- Trim ring round a drone camera's lens. It keeps the glass off the table when the camera is laid face down.
- Datum: the front face of the lens housing's round barrel, on the lens axis.
- Barrel: 41.7 mm outside diameter; it stands 2.6 mm out of the camera's body, which has a flat step behind it. The ring is bonded on. The barrel's front face is a flat rim 1.85 mm wide; inside it the middle rises 1.2 mm ahead of the datum, 38 mm across at its foot and 37.2 mm on top.
- The lens's rim stands 0.9 mm ahead of the datum, 25 mm across; its glass is 21.5 mm across, with its edge 1 mm behind the datum. The view spreads 45.5° from the axis and must stay clear.
- Weight here has to be balanced behind the tilt axis, so keep it to a few grams.
- Scratches from bags and tables; it is the first thing a buyer sees.
- Yearly need: 20,000.

It has to take knocks and look good, yet weigh little, so I turn it from 6061-T6 aluminium tube, which leaves less swarf than solid bar.

The ring is 44.6 mm outside and 5.5 mm long. The rear 2.5 mm is bored to 41.8 mm and slips over the barrel with 0.05 mm all round for adhesive. A shoulder then meets the barrel's front face, which sets the depth and leaves 0.1 mm to the step behind.

In front it stands 3 mm ahead of the barrel, so it touches a table 2.1 mm before the lens's rim does. The opening there is 38.8 mm, which clears the foot of the barrel's raised middle by 0.4 mm all round. A ray from the edge of the glass at 45.5° has moved out only about 4 mm by then, to a radius of about 15 mm, so the view stays clear.

A 1 mm chamfer outside and 0.5 mm inside take off the sharp edges; cut bright, they catch the light. Bare aluminium would soon show scratches, so the turned ring is clear anodised, about 10 µm thick. The ring weighs about 4 g.

The part in build123d (millimetres):

```python
"""Lens ring, with its rear edge on z = 0 and its front toward +z; the barrel's front face, the datum, lies at z = 2.5.

LENS_FRONT (the barrel's front face) and RING_FRONT are places along the lens axis, measured from the camera's tilt axis, with minus toward the front.
"""

from build123d import *

LENS_FRONT = -25
RING_D = 44.6
RING_FRONT = -28
BARREL_D = 41.7


def section(profile, on=Plane.XY):
    """Half a round piece, from points of (radius, height); a point given in a list is the middle of an arc."""
    spots = [Vector(p[0], 0, p[1]) for p in profile]
    edges = []
    for k, p in enumerate(profile):
        after = (k + 1) % len(profile)
        if isinstance(p, list):
            edges.append(Edge.make_three_point_arc(spots[k - 1], spots[k], spots[after]))
        elif not isinstance(profile[after], list):
            edges.append(Edge.make_line(spots[k], spots[after]))
    return on * Face(Wire(edges))


RING_LENGTH = LENS_FRONT + 2.5 - RING_FRONT
RING_PROFILE = [(BARREL_D / 2 + 0.05, 0), (RING_D / 2, 0), (RING_D / 2, RING_LENGTH - 1), (RING_D / 2 - 1, RING_LENGTH), (19.9, RING_LENGTH),
                (19.4, RING_LENGTH - 0.5), (19.4, 2.5), (BARREL_D / 2 + 0.05, 2.5)]

with BuildPart() as ring:
    revolve(section(RING_PROFILE))

result = ring.part
```
